Fixed journal for the hinged lid of an outdoor rover, one at each rear corner.

- Datum: the outer face of the hull's hinge lug, which has an M4 thread on the hinge axis.
- A button-head M4 screw, head 7.6 mm across, clamps the part to the lug.
- The lid turns on it through a plastic bush of 6.1 mm bore, which spans 2.0 to 6.4 mm from the datum. The bush's inner collar is 10 mm across.
- The lid must not be pinched when the screw is tight. It should float 0.5 to 1 mm each way.
- Load: 320 N across the axis, if the propped lid is knocked with a 20 kg payload on it.
- Motion: 90° by hand, a few times a day. Rain, dust, no lubrication.
- 600 a year.

If the screw clamped the bush, the lid would bind. The sleeve therefore takes the clamping force itself and is longer than the space the bush needs.

It is 7.2 mm long overall. A 10 mm base 1.2 mm thick stands on the lug, which leaves 0.8 mm to the bush's collar. The far end stands 0.8 mm proud of the bush, so the screw head keeps the lid on without touching it.

The journal is 6 mm across in a 6.1 mm bush, with a 4.1 mm bore for the screw. The load's middle lies 3 mm beyond the base: 320 × 3 = 960 N mm on 16.6 mm³ gives 58 MPa.

Stainless 303, turned, needs no coating that could wear off, and runs dry against plastic. A small chamfer at the tip leads it into the bush.

The part in CadQuery (millimetres):

```python
"""Hinge sleeve."""

import cadquery as cq

PIVOT_D = 6
SLEEVE_D = 10
SLEEVE_BORE = 4.1
HINGE_SLEEVE = (1.2, 7.2)


def pivot_sleeve(base, length):
    """A journal on a broad base."""
    return (
        cq.Workplane("XY")
        .circle(SLEEVE_D / 2)
        .extrude(base)
        .faces(">Z")
        .workplane()
        .circle(PIVOT_D / 2)
        .extrude(length - base)
        .faces(">Z")
        .edges()
        .chamfer(0.2)
        .faces("<Z")
        .workplane()
        .circle(SLEEVE_BORE / 2)
        .cutThruAll()
    )


result = pivot_sleeve(*HINGE_SLEEVE)
```
